In the nose of a robot's wrist, a small motor and a gear unit must be joined on one axis and located on the wrist. The nose is flat, 46 x 42 mm, with a 35 mm bore, M3 threads on a 46 mm circle at 45°, and two 3 mm dowels at (20.3, 9) and (-20.3, -9) that stand 3.5 mm proud. The motor hangs in the bore: 28 mm square, with an 18 mm pilot 2.5 mm high and M3 threads on a 27 mm circle at 45°. Its shaft stands 16 mm above the nose, and the gear's input needs the last 10 mm. The gear unit is 40 mm square with a 35 mm spigot 1 mm high, and its four long screws reach down into the nose. It passes on 8.3 N m of torque and, when the robot's waist hits its stop, 97 N m of tilt. 500 are needed yearly.

The shaft's 16 mm, less 10 mm for the gear's input, leave a plate exactly 6 mm thick. It is milled from 6061-T6 bar, with both pilots and the dowel holes in one set-up, because the gear's running depends on how well they line up.

An 18 mm reamed hole centres the motor. On the other face, a recess 35 mm wide and 1.2 mm deep centres the gear. The motor's screws are countersunk in that recess. Their heads end 16.9 mm from the axis, inside its 17.5 mm radius, so the gear fits over them. The recess is 0.2 mm deeper than the gear's spigot is high, because with no gap, a spigot slightly too long would hold the gear off the plate.

Four 3.4 mm holes let the gear's screws through to the nose. Each takes 8.3/(4·0.023) = 90 N across. The wrist rolls, so the tilt can also come about a diagonal, where it loads only two of the screws, with 97/(2·0.023) = 2,100 N along. That is within the preload of an M3 of class 12.9, about 3,400 N, but not of class 8.8, about 2,000 N, so the screws must be 12.9. One dowel has a round hole, and the other a short slot that points at the centre, so it only stops rotation. The plate is 46 mm long to reach round the dowels, and 40 mm wide like the gear.

The model, in OpenSCAD:

```openscad
// Flange motor adapter. Two dowels place it, and so the whole sixth axis, on the wrist.

$fn = 96;
eps = 0.01;

CLOSE = 0.01; // play of the slot across its dowel
WRIST_NOSE = 42;
FLANGE_GEAR = 48;
FLANGE_GEAR_BOLTS = 46;
NOSE_HALF = 23;
CLEAR = 3.4; // M3

WRIST_BORE = 35;
NOSE_DOWELS = [[20.3, 9], [-20.3, -9]];
SMALL_DOWEL = 3;
ADAPTER = 40;
ADAPTER_THICK = FLANGE_GEAR - WRIST_NOSE;
FLANGE_MOTOR_BOLTS = 27;
FLANGE_MOTOR_SINK = 6.8; // countersink: diameter
FLANGE_MOTOR_BORE = 18;
RECESS_FLOOR = ADAPTER_THICK - 1.2; // leaves 0.2 free under the gear's spigot

// Places its children on a bolt circle.
module bolt_circle(d, count, start = 0) {
    for (k = [0 : count - 1])
        rotate(start + 360 * k / count)
            translate([d / 2, 0])
                children();
}

module panel(wide, high, radius) {
    offset(r = radius)
        square([wide - 2 * radius, high - 2 * radius], center = true);
}

module slot(wide, travel, centre, angle = 0) {
    translate(centre)
        rotate(angle)
            hull()
                for (x = [-travel / 2, travel / 2])
                    translate([x, 0])
                        circle(d = wide);
}

// For a small dowel that only keeps a piece from turning.
module clocking_slot(spot) {
    slot(SMALL_DOWEL + CLOSE, 0.4, spot, atan2(spot[1], spot[0]));
}

module countersink(d, cone) {
    depth = (cone - d) / 2;
    translate([0, 0, -depth])
        cylinder(h = depth + eps, r1 = d / 2, r2 = cone / 2 + eps);
}

difference() {
    linear_extrude(ADAPTER_THICK)
        panel(2 * NOSE_HALF, ADAPTER, 5);

    // Through holes
    translate([0, 0, -eps])
        linear_extrude(ADAPTER_THICK + 2 * eps) {
            clocking_slot(NOSE_DOWELS[1]);
            translate(NOSE_DOWELS[0])
                circle(d = SMALL_DOWEL);
            bolt_circle(FLANGE_GEAR_BOLTS, 4, 45)
                circle(d = CLEAR);
            bolt_circle(FLANGE_MOTOR_BOLTS, 4, 45)
                circle(d = CLEAR);
            circle(d = FLANGE_MOTOR_BORE);
        }

    // Recess for the gear's spigot
    translate([0, 0, RECESS_FLOOR])
        cylinder(h = ADAPTER_THICK - RECESS_FLOOR + eps, d = WRIST_BORE, $fn = 192);

    // Countersinks of the motor's screws
    translate([0, 0, RECESS_FLOOR])
        bolt_circle(FLANGE_MOTOR_BOLTS, 4, 45)
            countersink(CLEAR, FLANGE_MOTOR_SINK);
}
```
